This is the fixed outer ring of a greased cycloidal reducer. Heights are from its rear joint face.
- Joint faces are 34 mm apart, each with a 0.3 mm gasket.
- The rear neighbour has a 117.98 js6 spigot, 3 mm high. The front neighbour has a 118 H6 bore, 4.5 mm deep.
- Twelve hardened pins, 8 x 35 mm, stand on a 104 mm circle from height 3 to 38.
- Each pin carries a free roller, 12 mm across and 21.6 long, centred at 18.5.
- Two gear discs sweep a 99.7 mm circle inside. Either may press one roller with 1,600 N, 6 mm from its middle.
- Eight M8 studs pass through on a 134 mm circle, the first 22.5 degrees from a pin.
- A rating plate is held outside, at mid height, by two 2 mm drive pins at -10 and -36 degrees from the same pin.
- Outside diameter is 165 mm at most.
- 3,000 a year.

The pins need stiff, accurate seats at both ends, so I sand cast the ring in iron and machine it. The bore is 101 mm, which clears the discs by 0.6 mm. It cuts into the pin holes, but their centres lie 1.5 mm outside the bore wall, so each seat still wraps more than half the pin. The holes are reamed while whole and opened by the last boring cut, because a reamer would wander in an open hole.

A chamber 117 mm across and 22 long gives each roller 0.5 mm outside and 0.2 at each end. That leaves seats of 4.5 mm at the rear and 8.5 at the front. Even with all 1,600 N on the short one, pressure is 1,600 / (4.5 × 8) = 44 MPa.

At 150 mm outside, 3.5 mm of iron remains beyond the 9 mm stud holes. The drive-pin holes fall on either side of a stud and miss it.

The part in CadQuery (millimetres):

```python
"""Ring housing."""

import cadquery as cq

LEAD, SMALL_LEAD = 0.5, 0.3  # lead-in chamfers
SPIGOT_PLAY = 0.02  # on diameter, between the js6 spigot and the front neighbour's H6 bore
DRILL_POINT = 0.3  # of the diameter, at 118 degrees
LOBES = 11
RING_PINS = LOBES + 1
PIN_CIRCLE = 104
RING_PIN_D = 8
RING_D, RING_L = 150, 34
REGISTER_D, RING_RECESS, RING_SPIGOT, RING_BORE, RING_CHAMBER_D, RING_CHAMBER_L = 118, 3, 4, 101, 117, 22
RING_MID = (RING_RECESS + RING_L) / 2  # leaves 4.5 of iron at the rear end of the rollers' chamber and 8.5 at the front, spigot included
STUDS = 8
STUD_CIRCLE = 134
STUD_START = 22.5
STUD_HOLE = 9
RATING_ANGLE = -23
RIVET_SPREAD = 13
RIVET_HOLE = 1.97
RIVET_DEPTH = 6

RIVET_ANGLES = (RATING_ANGLE - RIVET_SPREAD, RATING_ANGLE + RIVET_SPREAD)


def turned(points):
    """Revolves a half section, given as (radius, z), about the z axis."""
    return cq.Workplane("XZ").polyline(points).close().revolve(360, (0, 0), (0, 1))


def drilled_hole(d, depth):
    """Holes go down from z = 0 and end in the drill's point."""
    return turned([(0, 1), (d / 2, 1), (d / 2, -depth), (0, -depth - DRILL_POINT * d)])


def outward(tool, angle, r, z):
    """A place on the side of a round piece, with its z pointing away from the axis."""
    return (
        tool.rotate((0, 0, 0), (0, 1, 0), 90)
        .translate((r, 0, z))
        .rotate((0, 0, 0), (0, 0, 1), angle)
    )


RING_R = RING_D / 2
SPIGOT_R = (REGISTER_D - SPIGOT_PLAY) / 2
RING_TOP = RING_L + RING_SPIGOT
RING_OUTSIDE = [
    (RING_R - SMALL_LEAD, 0),
    (RING_R, SMALL_LEAD),
    (RING_R, RING_L - LEAD),
    (RING_R - LEAD, RING_L),
    (SPIGOT_R, RING_L),
    (SPIGOT_R, RING_TOP - LEAD),
    (SPIGOT_R - LEAD, RING_TOP),
]
RING_INSIDE = [
    (RING_BORE / 2, RING_TOP),
    (RING_BORE / 2, RING_RECESS),
    (REGISTER_D / 2, RING_RECESS),
    (REGISTER_D / 2, LEAD),
    (REGISTER_D / 2 + LEAD, 0),
]
RING_SEAT_D = RING_PIN_D + 0.02

chamber = cq.Workplane("XY", origin=(0, 0, RING_MID)).cylinder(RING_CHAMBER_L, RING_CHAMBER_D / 2)
top = cq.Workplane("XY", origin=(0, 0, RING_TOP))

ring = (
    turned(RING_OUTSIDE + RING_INSIDE)
    .cut(chamber)
    .copyWorkplane(top)
    .polarArray(PIN_CIRCLE / 2, 0, 360, RING_PINS)
    .hole(RING_SEAT_D)
    .copyWorkplane(top)
    .polarArray(STUD_CIRCLE / 2, STUD_START, 360, STUDS)
    .hole(STUD_HOLE)
)
for a in RIVET_ANGLES:
    ring = ring.cut(outward(drilled_hole(RIVET_HOLE, RIVET_DEPTH), a, RING_D / 2, RING_L / 2))

result = ring
```
